A serving robot's wheel arm rocks between −4 and +5 degrees on this pin, close to a floor that is mopped daily. All distances run outward from the inner face of an aluminium block that holds the pin; the block is 25 mm thick and bored 14.00. Next to it sits the arm, 30 mm wide over the flanges of its two plain bushes, which are bored 14.04. The arm must not slide off, nor wander more than a few tenths. The tyre's inner face turns 59 mm out, so nothing may reach it. In the loaded robot the wheel pushes the arm up with about 145 N at 82 mm, and a caster does so with about 100 N at 7 mm. We need 4,000 a year.

Bending is worst where the pin leaves the block: 145 N × 57 mm − 100 N × 18 mm = 6.5 N m, or 24 MPa in 14 mm. That leaves ample room for shocks. I turn it from 303 stainless, which cuts freely and needs no coating on the running surface.

The first 24 mm are 14.05, a press fit in the block. The rest is 13.96, so it slides through the bore before the seat bites, and runs in the bushes with 0.08 mm of play. The seat ends 1 mm inside the block's outer face, clear of the bush.

An 18 mm head stops the pin at the datum. A groove at 55.1 mm, 12 mm across and 1.4 wide, takes a standard 1.3 mm clip and leaves the arm 0.1 to 0.2 mm of end play. The pin ends at 58.6 mm, short of the tyre's face.

CAD program (build123d, mm):

```python
"""Pivot pin. The head's underside is at zero."""

from build123d import *

ON = (Align.CENTER, Align.CENTER, Align.MIN)
UNDER = (Align.CENTER, Align.CENTER, Align.MAX)
ROCKER_T = 28
PIVOT_D = 14
BUSH_FLANGE = (22, 1)
BLOCK_T = 25
CLIP_GROOVE = (12, 1.4)
PIN_HEAD, PIN_SEAT_D, PIN_JOURNAL_D, PIN_CHAMFER = (18, 3), PIVOT_D + 0.05, PIVOT_D - 0.04, 0.5
PIN_GROOVE_AT = BLOCK_T + ROCKER_T + 2 * BUSH_FLANGE[1] + 0.1
PIN_SEAT_L, PIN_L = BLOCK_T - 1, PIN_GROOVE_AT + 3.5


def level(z):
    return Plane.XY.offset(z)


with BuildPart() as pin:
    Cylinder(PIN_HEAD[0] / 2, PIN_HEAD[1], align=UNDER)
    Cylinder(PIN_SEAT_D / 2, PIN_SEAT_L, align=ON)
    Cylinder(PIN_JOURNAL_D / 2, PIN_L, align=ON)
    chamfer(pin.edges().sort_by(Axis.Z)[-1], PIN_CHAMFER)
    with BuildSketch(level(PIN_GROOVE_AT)):
        Circle(PIVOT_D)
        Circle(CLIP_GROOVE[0] / 2, mode=Mode.SUBTRACT)
    extrude(amount=CLIP_GROOVE[1], mode=Mode.SUBTRACT)

result = pin.part
```
